A link of a scissor lift has to swing on a fixed M8 screw that comes inboard through a bracket wall. We need the piece between screw, wall and link: 2,000 a year, two per lift.

Distances run inboard from the wall's inner face. The link is 4 mm thick, has an 11 mm H7 eye and lies from 9.5 to 13.5. A wave washer, 11.2 x 15 mm, needs the 0.9 mm in front of it and presses the link inboard with 45 N. An M8 nut, 13 across flats, closes the stack at 13.5.

The joint will be tightened to 8 N m, yet the link must stay free through 49 degrees. Radial load is up to 250 N, with the lift's table jammed at its middle. The joint is indoors, dry and lightly greased.

The screw's clamping force must bypass the link, so the bush fills the whole 13.5 mm from wall to nut. The nut then bears on the bush's end, and the link runs against the nut's overhanging face.

The spigot is 10.94 mm across, 0.06 under the eye, and 4.9 long: 4 for the link and 0.9 for the wave washer. At 250 N the eye sees 250 / (10.94 x 4) = 6 MPa. Behind it the body steps up to 16 mm, which backs the washer and gives a broad seat on the wall.

The bore is 8.1 mm for the M8 screw. At the nut's end it has no chamfer, because only a ring of 24 to 32 mm², depending on the nut's countersink, carries the clamping force there: 8 N m / (0.2 x 8 mm) = 5 kN, or 155 to 210 MPa.

All diameters are round and coaxial, so it is turned from free-cutting bar and blackened.

The model, in build123d:

```python
"""Short bush, along Z: the nut's end is at z = 0, the wall's end at z = 13.5."""

from build123d import *

LINK_T = 4
LINK_EYE = 11
BAR_HALF = 65.5  # this and the X positions below are measured from the lift's middle
SHIM_T = 0.5
WAVE_GAP = 0.9
LINK_ROOM = LINK_T + WAVE_GAP
INNER_X = BAR_HALF
SHIM_X = INNER_X + LINK_T
OUTER_X = SHIM_X + SHIM_T
RUN_FIT = 0.06
PIN_D = LINK_EYE - RUN_FIT
LEAD_IN = 0.3
BRACKET_X = 86
BRACKET_T = 2.5
WALL_X = BRACKET_X - BRACKET_T
BUSH_D, BUSH_BORE, BUSH_SPIGOT = 16, 8.1, LINK_ROOM
SHORT_BUSH_L = WALL_X - OUTER_X


def half_section(points):
    """The (r, z) outline of a round piece, for revolving about Z."""
    with BuildSketch(Plane.XZ) as section:
        with BuildLine():
            Polyline(*points, close=True)
        make_face()
    return section.sketch


length = SHORT_BUSH_L

r, pin, R, c = BUSH_BORE / 2, PIN_D / 2, BUSH_D / 2, LEAD_IN
with BuildPart() as piece:
    revolve(half_section([(r, 0), (pin - c, 0), (pin, c), (pin, BUSH_SPIGOT), (R - c, BUSH_SPIGOT), (R, BUSH_SPIGOT + c),
                          (R, length - c), (R - c, length), (r + c, length), (r, length - c)]), Axis.Z)

result = piece.part
```
